Two radio aerials stand at the tail of a rescue robot, each 45 mm out from an upright side plate, and each needs a support. The plate offers two M4 threads, 18 mm apart on a level line 30 mm below the aerial's mounting face; the aerial has an M10 threaded base, 12 mm long, with a nut from below, and its whip ends 380 mm above that face. Branches and door frames may push the tip with 5 N, the robot is hosed down after use, and the yearly need is 24.

An angle bent from one strip does the job, and a single bend needs no tooling of its own. I use 304 stainless, 2 mm thick and 32 mm wide, which can be hosed down bare.

The shelf reaches 57 mm out, leaving 12 mm beyond the centre of the 10.3 mm aerial hole. The leg is 40 mm high, with its two 4.5 mm holes 10 mm from the lower edge. The shelf's 2 mm leave most of the aerial's thread free for the nut.

The shelf's two outer corners stand 57 mm out from the plate, where square corners and sharp edges could cut a hand or catch a sleeve. So they are rounded to 5 mm, as are the leg's two lower ones, and the sheet's outline is broken by 0.3 mm on both faces. The holes' edges are covered by the screws, the aerial and its nut.

A 5 N push at the tip gives 5 × 0.41 = 2.05 N·m at the screws, where the two holes leave 23 mm of width: 2,050 / (23 × 2² / 6) = 134 MPa, below the steel's yield of about 205 MPa. Across the aerial hole, 21.7 mm of width and 1.9 N·m give nearly the same, 131 MPa. The broken edges add 1% to each.

The model, in CadQuery:

```python
"""Aerial bracket."""

import cadquery as cq

CLEARANCE = {3: 3.4, 4: 4.5, 5: 5.5, 6: 6.6, 8: 9, 10: 11, 12: 13.5}
AERIAL_AT, AERIAL_SCREWS, AERIAL_OUT = (-916, 508), [(-925, 478), (-907, 478)], 45
AERIAL_LINE = [(AERIAL_OUT + 12, 0), (0, 0), (0, -40)]
CORNER_R, EDGE_BREAK = 5, 0.3  # of the sheet's corners and of its cut edges, which a hand meets
SHEET, BEND_R = 2, 2  # thickness and inside radius of the bend

end, foot = AERIAL_LINE[0][0], AERIAL_LINE[-1][1]
outer = BEND_R + SHEET

# The folded sheet
bracket = (
    cq.Workplane("YZ")
    .moveTo(end, 0)
    .lineTo(outer, 0)
    .tangentArcPoint((-outer, -outer))
    .lineTo(0, foot)
    .lineTo(SHEET, foot)
    .lineTo(SHEET, -outer)
    .tangentArcPoint((BEND_R, BEND_R))
    .lineTo(end, -SHEET)
    .close()
    .extrude(16, both=True)
)

bracket = bracket.edges("(|Z and >Y) or (|Y and <Z)").fillet(CORNER_R)  # the four short edges, through the sheet
bracket = (
    bracket.edges()
    .filter(lambda e: round(e.Length(), 3) not in (2, 32))  # all but those through the sheet and along the bend
    .chamfer(EDGE_BREAK)
)

# Screw holes in the upright leg, and the aerial's hole in the level one
bracket = (
    bracket.copyWorkplane(cq.Workplane("XZ"))
    .pushPoints([(x - AERIAL_AT[0], z - AERIAL_AT[1]) for x, z in AERIAL_SCREWS])
    .hole(CLEARANCE[4], SHEET)
    .copyWorkplane(cq.Workplane("XY"))
    .pushPoints([(0, AERIAL_OUT)])
    .hole(10.3, SHEET)
)

result = bracket
```
